- Closes the hot valve's tower on a faucet, guides the stem and holds its packing.
- Datum: the tower's top, height up. The tower is tapped M22 × 1.5, 16 mm deep, with a 23 mm seal recess 2.8 mm deep at its mouth.
- The stem has a right-hand, two-start 5/8-8 stub Acme thread (lead 6.35 mm) from −10.9 to +1.6 mm with the valve shut. Its 13.4 mm shoulder is then at +6.4 mm, and an 11 mm shank rises from it.
- The stem must stop after rising 1.6 mm.
- Packing: a 15 mm ring 3 mm thick, a 0.8 mm washer and an M16 × 1 nut that presses down on them.
- The handle's hub comes down to +33 mm.
- Water at 8.6 bar, 60 °C; 8.5 Nm on the stem. Visible.
- Yearly need: 20,000.

One turned piece does it all, which keeps thread, bore and packing chamber in line. I cut it from 32 mm hexagon bar in CW617N, polished and chromed.

Below the datum, an M22 × 1.5 thread follows a 19.6 mm neck, where a 2 mm O-ring is squeezed 15% in the tower's recess. The Acme thread runs from the foot up to a relief, 16.6 mm across.

The relief ends at +8 mm in a ceiling, which stops the stem after 1.6 mm. With a friction of 0.12, 8.5 Nm drives the shoulder up with about 3 kN. The 2 mm ledge then sees 3,000 / (π × 13.4 × 2) = 36 MPa of shear at the shoulder's edge.

Above the ledge lies the 15 mm packing chamber, tapped M16 × 1 for its top 8 mm. A dome sheds water from the hexagon.

The part in FreeCAD (millimetres):

```python
"""Hot bonnet."""

from math import cos, radians, sin, sqrt, tan
import FreeCAD as App
import Part
from FreeCAD import Vector

edge = 0.5
play = 0.1
tower_z = 40.5
partition_z = 14
seat_height = 4.5
bonnet_af, collar_d, collar_h, bonnet_hex_top, bonnet_bevel = 32, 29, 3.5, 11.5, 1.8
bonnet_h, bonnet_top_d, bonnet_dome_r = 20.5, 19, 11
gland_thread = 16
bonnet_thread = 22
bonnet_length = 11
bonnet_neck_d = 19.6
bonnet_neck = 2.8
thread_top, relief_d, ceiling, box_floor, box_d, gland_depth = 3, 16.6, 8, 10, 15, 8
stem_d = 11
stem_thread, stem_pitch, starts, flank, backlash, root_clearance = 25.4 * 5 / 8, 25.4 / 8, 2, 14.5, 0.08, 0.3
lead = stem_pitch * starts
thread_mean, thread_minor = stem_thread - 0.3 * stem_pitch, stem_thread - 0.6 * stem_pitch
thread_crest = stem_thread + root_clearance
washer_t = 3
washer_squeeze = 0.4
stem_z = partition_z + seat_height - washer_squeeze + washer_t
hexagon_angle = 30
shut_angle = {1: 180, -1: 0}  # by the hand of the thread


def half(*points):
    """Half section through (diameter, z) points; a third number is the radius of the arc that leads to the point."""
    first = last = Vector(points[0][0] / 2, 0, points[0][1])
    edges = []
    for d, z, *radius in points[1:]:
        point = Vector(d / 2, 0, z)
        if radius:
            chord = point - last
            sagitta = radius[0] - sqrt(radius[0] ** 2 - (chord.Length / 2) ** 2)
            outward = Vector(chord.z, 0, -chord.x).normalize()
            middle = (last + point) * 0.5 + outward * sagitta
            edges.append(Part.Arc(last, middle, point).toShape())
        else:
            edges.append(Part.LineSegment(last, point).toShape())
        last = point
    edges.append(Part.LineSegment(last, first).toShape())
    return Part.Wire(edges)


def corners(af):
    return af / cos(radians(30))


def hexagon(af):
    """Hexagon bar."""
    r = corners(af) / 2
    points = [Vector(r * cos(radians(60 * i)), r * sin(radians(60 * i)), -50) for i in range(6)]
    return Part.Face(Part.makePolygon(points + points[:1])).extrude(Vector(0, 0, 100))


def groove_width(d, floor):
    """Width of the Acme groove at diameter d, when its floor lies at diameter floor."""
    return stem_pitch / 2 + backlash + (d - thread_mean) * tan(radians(flank)) * (1 if floor < thread_mean else -1)


def acme_grooves(floor, hand, phase, start, end):
    """The thread's grooves between two heights, turn by turn. One of them crosses +x at the height phase."""
    mouth = 2 * thread_mean - floor
    sides = [(d, way * groove_width(d, floor) / 2) for d, way in ((floor, -1), (mouth, -1), (mouth, 1), (floor, 1))]
    helix = Part.Wire(Part.makeHelix(lead, lead, thread_mean / 2, 0, hand < 0))
    one_turn = helix.makePipeShell([half(*sides)], True, True)
    heights = [phase % stem_pitch + k * stem_pitch for k in range(-10, 10)]
    span = Part.makeBox(collar_d, collar_d, end - start, Vector(-collar_d / 2, -collar_d / 2, start))
    return [
        one_turn.translated(Vector(0, 0, z)).common(span)
        for z in heights
        if start - lead - stem_pitch / 2 < z < end + stem_pitch / 2
    ]


def bonnet_blank():
    tips = corners(bonnet_af)
    section = half(
        (0, -bonnet_length),
        (bonnet_thread - 4 * edge, -bonnet_length),
        (bonnet_thread, 2 * edge - bonnet_length),
        (bonnet_thread, -bonnet_neck),
        (bonnet_neck_d, -bonnet_neck),
        (bonnet_neck_d, 0),
        (collar_d, 0),
        (collar_d, collar_h),
        (tips, collar_h + bonnet_bevel),
        (tips, bonnet_hex_top - bonnet_bevel),
        (collar_d + edge, bonnet_hex_top),
        (bonnet_top_d, bonnet_h, bonnet_dome_r),
        (0, bonnet_h),
    )
    blank = Part.Face(section).revolve(Vector(0, 0, 0), Vector(0, 0, 1), 360).common(hexagon(bonnet_af))
    box = Part.makeCylinder(box_d / 2, bonnet_h - box_floor, Vector(0, 0, box_floor))
    gland = Part.makeCylinder(gland_thread / 2, gland_depth, Vector(0, 0, bonnet_h - gland_depth))
    stem = Part.makeCylinder((stem_d + play) / 2, bonnet_length + bonnet_h, Vector(0, 0, -bonnet_length))
    relief = Part.makeCylinder(relief_d / 2, ceiling - thread_top, Vector(0, 0, thread_top))
    # The bore's seam is turned away from +x, where the turns of the thread meet
    bore = Part.makeCylinder(thread_minor / 2, bonnet_length + thread_top, Vector(0, 0, -bonnet_length))
    bore = bore.rotated(Vector(0, 0, 0), Vector(0, 0, 1), -90)
    for hole in (box, gland, stem, relief, bore):
        blank = blank.cut(hole)
    return blank


def bonnet_phase(hand):
    """The height at which a groove of the bonnet's thread crosses +x, with the valve shut."""
    return stem_z - tower_z + stem_pitch / 2 + hand * lead * (hexagon_angle - shut_angle[hand]) / 360


hand = 1

bonnet = bonnet_blank()
for groove in acme_grooves(thread_crest, hand, bonnet_phase(hand), -bonnet_length - 1, thread_top + 1):
    bonnet = bonnet.cut(groove)

result = bonnet
Part.show(result)
```
